- Holds a small circuit board above a larger one in a robot's foot.
- Datum: top of the floor plate, z = 0; x and y from the robot's axis.
- Floor: two M3 studs at x = 49, y = ±18.
- Larger board: its edge is at x = 32 and its top face at z = 7.1. It needs 12 mm of free height above it.
- Small board: 40 × 48 mm, centred at x = 16, y = 0, with four M3 holes 28 × 40 mm apart. It needs at least 5 mm of air below.
- A plug is pushed down onto the small board at x = 2.5 with up to 50 N.
- Dry indoor air; 500 a year.

The studs lie on one side of the large board, so the small one has to hang over it from there. A Z-shaped bracket does this with two bends: a 14 mm foot on the studs, an upright at x = 40, and a shelf reaching back to x = −4. The upright clears the large board's edge by 8 mm.

The plug's push sets the thickness. The moment is greatest where the upright meets the foot: 50 N × 40.5 mm = 2.0 N m acts on a section 52 mm wide and 1.5 thick. That gives about 104 MPa, which mild steel DC01 bears without yielding. Aluminium of the same thickness would bend three times as far.

The shelf's underside is at z = 20.5, 13.4 mm above the large board. Four 4.2 mm holes take clinched standoffs, so the small board can be screwed on from above with no nuts underneath.

The sheet is laser-cut, bent at 1.5 mm inside radius and zinc-plated.

CAD program (CadQuery, mm):

```python
"""Chopper bracket."""

import cadquery as cq

CLEAR = {2: 2.2, 2.5: 2.7, 3: 3.4, 4: 4.5, 5: 5.5, 6: 6.6, 8: 9}
CLINCH_D = 4.2  # self-clinching standoff M3


class BRACKET:
    x, foot, high, shelf, w, t, screws = 40, 14, 22, 44, 52, 1.5, 36


class CHOPPER:
    x, holes = 16, (28, 40)


def bracket_feet():
    return [(BRACKET.x + BRACKET.foot - 5, side * BRACKET.screws / 2) for side in (-1, 1)]


b = BRACKET
bracket = (
    cq.Workplane("XZ")
    .moveTo(b.x + b.foot, 0)
    .lineTo(b.x + 2 * b.t, 0)
    .tangentArcPoint((b.x, 2 * b.t), relative=False)
    .lineTo(b.x, b.high - 2 * b.t)
    .tangentArcPoint((b.x - b.t, b.high - b.t), relative=False)
    .lineTo(b.x - b.shelf, b.high - b.t)
    .lineTo(b.x - b.shelf, b.high)
    .lineTo(b.x - b.t, b.high)
    .tangentArcPoint((b.x + b.t, b.high - 2 * b.t), relative=False)
    .lineTo(b.x + b.t, 2 * b.t)
    .tangentArcPoint((b.x + 2 * b.t, b.t), relative=False)
    .lineTo(b.x + b.foot, b.t)
    .close()
    .extrude(b.w / 2, both=True)
)
bracket = (
    bracket.copyWorkplane(cq.Workplane("XY", origin=(0, 0, b.t)))
    .pushPoints(bracket_feet())
    .hole(CLEAR[3], b.t)
)
bracket = (
    bracket.copyWorkplane(cq.Workplane("XY", origin=(CHOPPER.x, 0, b.high)))
    .rarray(*CHOPPER.holes, 2, 2)
    .hole(CLINCH_D, b.t)
)

result = bracket
```
